A camera arm's elbow has a crank plate on one side and the forearm on the other. This part joins the plate to two stays that stand on the forearm. X runs along the forearm from the elbow axis, Y is height above that axis, and depth is measured from the plate's face toward the forearm.

- The plate has a flat bar from Y 205 to 231. On the line Y 218 it has M5 threads at X ±30, ±90 and ±150, a 6 mm hole at +168 and a 6 mm slot at -168, both 9 mm deep.
- Bearing covers, 70 mm across, sit at X ±230, Y 220, and stand 5 mm out. In their middles turn pin ends, 23 mm across, that stand 8.75 mm out.
- The stays are 8 mm thick. Their faces stand at 45 degrees, and pass depth 21 at X -224 and +232, going deeper as X grows.
- Along each face from there, a stay has 5.5 mm holes at 7.5 mm (Y 211.5 and 224.5) and a 6 mm hole at 17 mm (Y 218).
- Force along X: 1.8 kN, either way.
- Thirty a year, as light as is sensible.

The plate and the stays meet at an angle, with bearing covers in the way. One bar milled from 6061-T6 flat settles all of it, since its whole outline can be cut from one side at a constant height of 26 mm, the height of the plate's bar.

The middle is 20 mm deep and lies flat on the plate from X -192 to +192. Beyond that the bar steps back to 10 mm, which clears the turning pin ends by 1.25 mm. Each end has a lug with a 45 degree face, 24 mm long, for its stay.

Dowels carry the force and screws hold the joints shut. Two 6 mm dowels are pressed in at X ±168. The one in the plate's round hole takes all 1.8 kN, as the other sits in a slot: 64 MPa of shear in the pin. Each lug has a press hole for one dowel and two M5 threads.

The six M5 screws into the plate are counterbored 6.5 mm. Seven M5 threads on top take accessories.

The part in FreeCAD (millimetres):

```python
"""Bridge. Joins the top bar of the crank plate (the "triangle" in the names below) to the two stays.

X is as in the brief. Here Y is the depth from the plate's face, and Z is the height, with z = 0 at the brief's Y 205.
"""

import math
import FreeCAD as App
import Part
from FreeCAD import Vector

PITCH = {4: 0.7, 5: 0.8, 6: 1, 8: 1.25, 10: 1.5, 12: 1.75, 16: 2, 20: 2.5, 24: 3}
CLEARANCE = {4: 4.5, 5: 5.5, 6: 6.6, 8: 9, 10: 11, 12: 13.5, 16: 17.5}
COUNTERBORE = {5: 10, 6: 11, 8: 15, 10: 18}
PRESS = 0.03  # a hole that grips a dowel is reamed this much under size
TRIANGLE_AT = 173
COVER_ROOM = 10
BRIDGE_BOTTOM, BRIDGE_THICK, BRIDGE_DEEP, BRIDGE_HALF, BRIDGE_PITCH, BRIDGE_STEP, BRIDGE_LUG, BRIDGE_SUNK = 205, 26, 20, 192, 60, 21, 24, 6.5
BRIDGE_DOWEL = 6
BRIDGE_DOWEL_AT = 168
STAY, STAY_ANGLE, STAY_FEET = 8, 45, (-72, 384)
STAY_TOP_HOLES, STAY_TOP_DOWEL = [(7.5, BRIDGE_BOTTOM + BRIDGE_THICK * k / 4) for k in (1, 3)], (17, BRIDGE_BOTTOM + BRIDGE_THICK / 2)
DOWEL_LONG = 20
STAY_DOWEL_HOLE = DOWEL_LONG - STAY + 1


def outline(*corners):
    """A polygon from (x, y) or (x, y, corner radius)."""
    points = [Vector(c[0], c[1], 0) for c in corners]
    bends = []
    for i, c in enumerate(corners):
        p = points[i]
        if len(c) == 2:
            bends.append((p,))
            continue
        r = c[2]
        before = (points[i - 1] - p).normalize()
        after = (points[(i + 1) % len(points)] - p).normalize()
        half = before.getAngle(after) / 2
        reach = r / math.tan(half)
        middle = p + (before + after).normalize() * (r / math.sin(half) - r)
        bends.append((p + before * reach, middle, p + after * reach))
    edges = []
    for i, bend in enumerate(bends):
        edges.append(Part.LineSegment(bends[i - 1][-1], bend[0]).toShape())
        if len(bend) == 3:
            edges.append(Part.Arc(*bend).toShape())
    return Part.Face(Part.Wire(edges))


def drilled(at, into, d, depth):
    return [Part.makeCylinder(d / 2, depth, at, into)]


def tapped(at, into, d, depth):
    """A blind thread, with the core hole that runs on under it."""
    return drilled(at, into, d, depth) + drilled(at, into, d - PITCH[d], depth + 2 * PITCH[d])


def counterbored(at, into, d, depth, sunk):
    return drilled(at, into, CLEARANCE[d], depth) + drilled(at, into, COUNTERBORE[d], sunk)


BRIDGE_SCREWS = [(k + 0.5) * BRIDGE_PITCH for k in range(-3, 3)]
BRIDGE_DOWELS = [side * BRIDGE_DOWEL_AT for side in (1, -1)]
STAY_TOP = TRIANGLE_AT - BRIDGE_STEP


def stay_place(foot):
    """A stay stands on the forearm, square to its top and skew in plan; its face against the foot and the bridge lies at z = 0."""
    return App.Placement(Vector(foot - STAY_TOP * math.tan(math.radians(STAY_ANGLE)), 0, STAY_TOP),
                         App.Rotation(Vector(0, 1, 0), STAY_ANGLE))


BRIDGE_PLACE = App.Placement(Vector(0, BRIDGE_BOTTOM, TRIANGLE_AT), App.Rotation(Vector(1, 0, 0), -90))
BRIDGE_ENDS = [BRIDGE_PLACE.inverse() * stay_place(foot) for foot in STAY_FEET]


def corner(end, along, out=0):
    p = BRIDGE_ENDS[end].multVec(Vector(along, 0, out))
    return p.x, p.y


back, ahead, thin = corner(0, BRIDGE_LUG), corner(1, 0), BRIDGE_STEP - COVER_ROOM
profile = outline((-BRIDGE_HALF, 0), (-BRIDGE_HALF, COVER_ROOM, 4.5), (corner(0, 0)[0] + thin, COVER_ROOM), corner(0, 0), back, (back[0] + back[1] - BRIDGE_DEEP, BRIDGE_DEEP, 10),
                  (BRIDGE_HALF - 17, BRIDGE_DEEP, 10), (BRIDGE_HALF + 3, BRIDGE_DEEP + 12, 3), (ahead[0] - 9, BRIDGE_STEP - 1, 4.5), (ahead[0] - 1, BRIDGE_STEP - 1, 4.5), corner(1, BRIDGE_LUG),
                  (*corner(1, BRIDGE_LUG, 22), 3), (ahead[0] + 26, COVER_ROOM, 3), (BRIDGE_HALF, COVER_ROOM, 4.5), (BRIDGE_HALF, 0))
bridge = profile.extrude(Vector(0, 0, BRIDGE_THICK))

holes = []
for k in range(-3, 4):
    holes += tapped(Vector(k * BRIDGE_PITCH, BRIDGE_DEEP / 2, BRIDGE_THICK), Vector(0, 0, -1), 5, 10)  # for accessories
for x in BRIDGE_SCREWS:
    holes += counterbored(Vector(x, BRIDGE_DEEP, BRIDGE_THICK / 2), Vector(0, -1, 0), 5, BRIDGE_DEEP, BRIDGE_SUNK)
for x in BRIDGE_DOWELS:
    holes += drilled(Vector(x, BRIDGE_DEEP, BRIDGE_THICK / 2), Vector(0, -1, 0), BRIDGE_DOWEL - PRESS, BRIDGE_DEEP)
for end in BRIDGE_ENDS:
    into = end.Rotation.multVec(Vector(0, 0, 1))
    for hole in STAY_TOP_HOLES:
        holes += tapped(end.multVec(Vector(*hole, 0)), into, 5, 11)
    holes += drilled(end.multVec(Vector(*STAY_TOP_DOWEL, 0)), into, BRIDGE_DOWEL - PRESS, STAY_DOWEL_HOLE)

result = bridge.cut(holes).removeSplitter()
Part.show(result)
```
